A centrifuge cuts its drive if a rotor turns too fast. It reads the speed with a lamp from marks under the rotor's hub, and this part carries the marks.

Requirements, measured from the hub's end face:
- It lies on the floor of a round recess, Ø36.6 and 1 mm deep, with a Ø25.5 opening in the middle that must stay free.
- The lamp reads 11 dark and 11 bright sectors of equal width, between Ø27 and Ø36.
- It stays at least 0.5 mm inside the end face, as users set the rotor down on flat benches.
- It turns at 80,000 rpm and must neither shift nor tear.
- The marks survive wiping with 70% ethanol.
- 300 are needed a year.

Bright aluminium foil reflects the lamp without any coating. At 0.3 mm thick it lies 0.7 mm inside the hub's end. Self-adhesive backing holds it, and the recess wall backs it at speed: at Ø36.5 it has only 0.05 mm to move on each side. Even unsupported, a spinning ring of this size sees about 58 MPa, well within 5052-H32.

The Ø26.5 hole stands 0.5 mm back from the opening all round, and the ring still covers the lamp's whole band.

Each sector spans 16.4°. The dark ones are engraved 0.08 mm deep and printed black. The step spares the print from scrapes, but the sectors are 4 to 5 mm wide, so a wet cloth still reaches it. The ink must therefore be a two-component epoxy, fully cured, which withstands 70% ethanol. If ink is lost, the engraving still shows the eye where it belongs, but bare aluminium reflects the lamp, so the disc must be replaced before the next run. Engraving and outline are milled in one set-up, cold, so the thin foil stays flat and the sectors stay true to its centre.

CAD program (CadQuery, mm):

```python
"""Overspeed disc.

z = 0 is the glued face, on the recess floor 1 mm inside the hub's end; +z points out of the hub, towards the lamp.
"""

from math import radians, tan
import cadquery as cq

DISC_D, DISC_BORE, SECTORS = 36.5, 26.5, 11
DISC_T = 0.3
SECTOR_DEPTH = 0.08  # the dark sectors are engraved under their black print


def slope(angle):
    return tan(radians(angle))


half = 90 / SECTORS
disc = cq.Workplane("XY").circle(DISC_D / 2).circle(DISC_BORE / 2).extrude(DISC_T)

sector = (
    cq.Workplane("XY", origin=(0, 0, DISC_T))
    .polyline([
        (1, slope(half)),
        (1, -slope(half)),
        (DISC_D, -DISC_D * slope(half)),
        (DISC_D, DISC_D * slope(half)),
    ])
    .close()
    .extrude(-SECTOR_DEPTH)
)
sectors = (
    cq.Workplane("XY")
    .polarArray(0, 0, 360, SECTORS)
    .eachpoint(lambda loc: sector.val().moved(loc))
)

result = disc.cut(sectors)
```
